This piece closes the rear of a pneumatic gripper, backs three nested springs and carries the whole gripper on its adapter plate. Datum: the joint with the housing, z = 0, front positive.

- Housing: 80 mm bore, 100 mm outside; eight M4 threads at radius 43.75 (18°, 67°, 113°, 162°, 193°, 243°, 297° and 347°, all angles seen from the front); two 5 mm pins at radius 45 (0° and 180°), standing out 7 mm.
- Piston: must stop at z 4; the head of its screw then reaches back to z −13.
- Springs: 70 and 55 mm outside, from z 20, 42.2 mm long; 42 mm outside, 35.6 inside, from z 16.5, 36.2 mm long. The 55 mm spring is 46 inside. At these lengths all three are compressed by 46 mm and together push with 1,330 N.
- Load: 6.5 bar plus 1,670 N of spring.
- Air: two passages at radius 45, 255° and 285°; the first also feeds the spring room. M5 ports at the rear.
- Adapter: three M8 (30°, 150°, 270°) and two 5 H7 dowels (0°, 180°) on a 90 mm circle, 70 mm spigot. Instead of the M8, three M6 screws may come from the front through the same holes.
- Switches enter from behind at radius 50 (90°, 210°, 330°) and at 48°.
- Room: 37 mm behind the joint. 500 a year.

Air and springs push this cover off with 0.65 × 5,027 + 1,670 = 4.9 kN, about 620 N on each of eight M4 screws. It is round and made in hundreds, so I turn it from 7075-T6 bar, mill the rest and hard anodise it.

A 79.8 mm collar stands 4 mm into the bore. It carries the seal ring in a groove and stops the piston at z 4; the two pins centre the cover.

The spring room is 72 mm wide, and its wall locates the outer spring. A 44.6 mm step locates the middle spring and carries the inner one, which a 34.2 mm hub centres. The deepest seat lies at z −22.2. With a height of 26.3 mm and a spigot recess of 1.2 mm, 2.9 mm of floor remains.

The M8 threads are 16 mm deep. A slanted 2.8 mm hole joins the first air passage to the spring room. Notches in the rim let the switches in from behind.

The springs are compressed by 46 mm, but the M4 × 35 screws let go after 35 − 26.3 = 8.7 mm, with 1,330 × 37.3 / 46 = about 1,080 N still behind the cover. A plain cover would not warn whoever undoes it, so I have the floor of the spigot recess laser-marked after anodising, in four lines of letters 4 mm high: "SPRINGS 1330 N – AIR OFF, OPEN ONLY IN A PRESS". The adapter plate hides the screw heads as well as the mark, so both come into view together. The press must follow the cover back for the full 46 mm. The cover is fitted in a press too, which holds it until all eight screws are tight.

CAD program (CadQuery, mm):

```python
"""Spring cover. Its origin lies in the joint with the housing."""

from math import cos, radians, sin
import cadquery as cq

PITCH = {2.5: 0.45, 3: 0.5, 4: 0.7, 5: 0.8, 6: 1.0, 8: 1.25}
TAP_DRILL = {2.5: 2.05, 3: 2.5, 4: 3.3, 5: 4.2, 6: 5.0, 8: 6.8}
CLEARANCE = {2.5: 2.9, 3: 3.4, 4: 4.5, 8: 8.5}
SUNK_HEAD = 2.24
LEAD_IN = 0.3
REAM_RUN_OUT = 0.6
JAW_ANGLES = (90, 210, 330)
SIDE_ANGLES = (30, 150, 270)
PISTON_STROKE = 12
BARREL_D = 100
MOUNT_R, MOUNT_M, MOUNT_THREAD = 45, 8, 16
DOWEL_ANGLES, DOWEL_D, DOWEL_DEPTH = (0, 180), 5, 8
PIN_IN_COVER = 7.2
PIN_PLAY = 0.03
SPIGOT_D, SPIGOT_DEPTH = 70, 1.2  # the recess's floor carries the laser-marked spring warning
FIXTURE_ANGLES, FIXTURE_D, FIXTURE_DEPTH = (78, 135), 4.2, 5
BORE_D = 80
BORE_DEPTH = 25
PISTON_GAP = 0.5
RIM_H = 8.5
PISTON_Z = BORE_DEPTH - PISTON_GAP - RIM_H
COVER_H, COVER_EDGE = 26.3, 0.4
COVER_SCREW_R = 43.75
COVER_SCREW_M = 4
COVER_SCREW_ANGLES = [a for right in (67, 18, -13, -63) for a in (right, 180 - right)]
COLLAR_D, COLLAR_H = BORE_D - 0.2, PISTON_Z - PISTON_STROKE
RING_GROOVE_D = 77.6
RING_GROOVE_Z = 1.2
RING_GROOVE_W = 2
SEAT_INNER_D, SEAT_STEP_D, SEAT_OUTER_D, SEAT_CORNER = 34.2, 44.6, 72, 1
ROOM_DEPTH = 14.5
COVER_SEAT_DEPTH = 7.7
COVER_STEP = 2.5
SPRING_Z = -ROOM_DEPTH - COVER_SEAT_DEPTH
INNER_Z = SPRING_Z + COVER_STEP
PORT_A = 255
PORT_B = 285
PASSAGE_R = 45
PASSAGE_D = 3.4
DIRECT_R = 44
FEED_D, FEED_Z, FEED_ANGLE = 2.8, -4, 35  # slanted hole from the spring room into passage A
FEED_L = (PASSAGE_R - SEAT_OUTER_D / 2) / cos(radians(FEED_ANGLE))
PLUG_M = 5
PLUG_THREAD = 6.5
COVER_PASSAGE_DEPTH = COVER_H - PLUG_THREAD - 0.8
SENSOR_R = 50
SENSOR_NOTCH_D = 13
SLOT_ANGLE = 48
SLOT_NOTCH_W, SLOT_NOTCH_R, SLOT_NOTCH_CORNER = 11, 41.4, 2.5

JOINT = cq.Workplane("XY")
REAR = cq.Workplane(cq.Plane((0, 0, -COVER_H), (1, 0, 0), (0, 0, -1)))


def polar(radius, angle):
    return radius * cos(radians(angle)), radius * sin(radians(angle))


def from_rear(radius, angle):
    """A point on the rear workplane, whose y axis is reversed."""
    return polar(radius, -angle)


def drill_depth(m, thread):
    """A blind hole is drilled 1.5 pitches and a little deeper than it is tapped."""
    return round(thread + 1.5 * PITCH[m] + 0.1, 1)


def tapped_holes(body, points, m, thread):
    body = body.pushPoints(points).hole(m, thread)
    return body.pushPoints(points).hole(TAP_DRILL[m], drill_depth(m, thread))


def reamed_holes(body, points, d, depth):
    body = body.pushPoints(points).cskHole(d, d + 2 * LEAD_IN, 90, depth)
    return body.pushPoints(points).hole(round(d - 0.2, 1), depth + REAM_RUN_OUT)


cover = (
    cq.Workplane("XY")
    .circle(BARREL_D / 2)
    .extrude(-COVER_H)
    .edges("%CIRCLE")
    .chamfer(COVER_EDGE)
    .copyWorkplane(REAR)
    .pushPoints([(0, 0)])
    .hole(SPIGOT_D, SPIGOT_DEPTH)
)

# Collar with the seal groove
collar = (
    cq.Workplane("XZ")
    .polyline([
        (0, 0),
        (COLLAR_D / 2, 0),
        (COLLAR_D / 2, RING_GROOVE_Z),
        (RING_GROOVE_D / 2, RING_GROOVE_Z),
        (RING_GROOVE_D / 2, RING_GROOVE_Z + RING_GROOVE_W),
        (COLLAR_D / 2, RING_GROOVE_Z + RING_GROOVE_W),
        (COLLAR_D / 2, COLLAR_H - LEAD_IN),
        (COLLAR_D / 2 - LEAD_IN, COLLAR_H),
        (0, COLLAR_H),
    ])
    .close()
    .revolve(360, (0, 0, 0), (0, 1, 0))
)
cover = cover.union(collar)

# Spring room and its stepped seat
hub, step, wall = SEAT_INNER_D / 2, SEAT_STEP_D / 2, SEAT_OUTER_D / 2
room = (
    cq.Workplane("XZ")
    .moveTo(0, -ROOM_DEPTH)
    .lineTo(hub, -ROOM_DEPTH)
    .lineTo(hub, INNER_Z + SEAT_CORNER)
    .tangentArcPoint((SEAT_CORNER, -SEAT_CORNER))
    .lineTo(step, INNER_Z)
    .lineTo(step, SPRING_Z + SEAT_CORNER)
    .tangentArcPoint((SEAT_CORNER, -SEAT_CORNER))
    .lineTo(wall - SEAT_CORNER, SPRING_Z)
    .tangentArcPoint((SEAT_CORNER, SEAT_CORNER))
    .lineTo(wall, COLLAR_H - LEAD_IN)
    .lineTo(wall + LEAD_IN, COLLAR_H)
    .lineTo(0, COLLAR_H)
    .close()
    .revolve(360, (0, 0, 0), (0, 1, 0))
)
cover = cover.cut(room)

# Notches that let the switches in from the rear
cover = (
    cover.copyWorkplane(JOINT)
    .pushPoints([polar(SENSOR_R, a) for a in JAW_ANGLES])
    .circle(SENSOR_NOTCH_D / 2)
    .cutBlind(-COVER_H)
)
slot_notch = (
    cq.Workplane("XY")
    .center(BARREL_D / 2, 0)
    .rect(BARREL_D - 2 * SLOT_NOTCH_R, SLOT_NOTCH_W)
    .extrude(-COVER_H)
    .edges("|Z")
    .fillet(SLOT_NOTCH_CORNER)
    .rotate((0, 0, 0), (0, 0, 1), SLOT_ANGLE)
)
cover = cover.cut(slot_notch)

# Mounting face
cover = (
    cover.copyWorkplane(REAR)
    .pushPoints([from_rear(COVER_SCREW_R, a) for a in COVER_SCREW_ANGLES])
    .cskHole(CLEARANCE[COVER_SCREW_M], SUNK_HEAD * COVER_SCREW_M, 90, COVER_H)
    .pushPoints([from_rear(MOUNT_R, a) for a in SIDE_ANGLES])
    .cboreHole(TAP_DRILL[MOUNT_M], MOUNT_M, MOUNT_THREAD, COVER_H)
    .pushPoints([from_rear(MOUNT_R, a) for a in FIXTURE_ANGLES])
    .hole(FIXTURE_D, FIXTURE_DEPTH)
)
cover = reamed_holes(cover, [from_rear(MOUNT_R, a) for a in DOWEL_ANGLES], DOWEL_D, DOWEL_DEPTH)
cover = reamed_holes(
    cover.copyWorkplane(JOINT), [polar(MOUNT_R, a) for a in DOWEL_ANGLES], DOWEL_D + PIN_PLAY, PIN_IN_COVER
)

# Direct ports, and the hole from passage A into the spring room
cover = tapped_holes(
    cover.copyWorkplane(REAR), [from_rear(DIRECT_R, a) for a in (PORT_A, PORT_B)], PLUG_M, PLUG_THREAD
)
cover = (
    cover.copyWorkplane(JOINT)
    .pushPoints([polar(PASSAGE_R, a) for a in (PORT_A, PORT_B)])
    .hole(PASSAGE_D, COVER_PASSAGE_DEPTH)
)
feed_direction = (cos(radians(FEED_ANGLE)), 0, -sin(radians(FEED_ANGLE)))
feed = (
    cq.Workplane(cq.Plane((wall, 0, FEED_Z), (0, 1, 0), feed_direction))
    .circle(FEED_D / 2)
    .extrude(FEED_L, both=True)
    .rotate((0, 0, 0), (0, 0, 1), PORT_A)
)
cover = cover.cut(feed)

result = cover
```
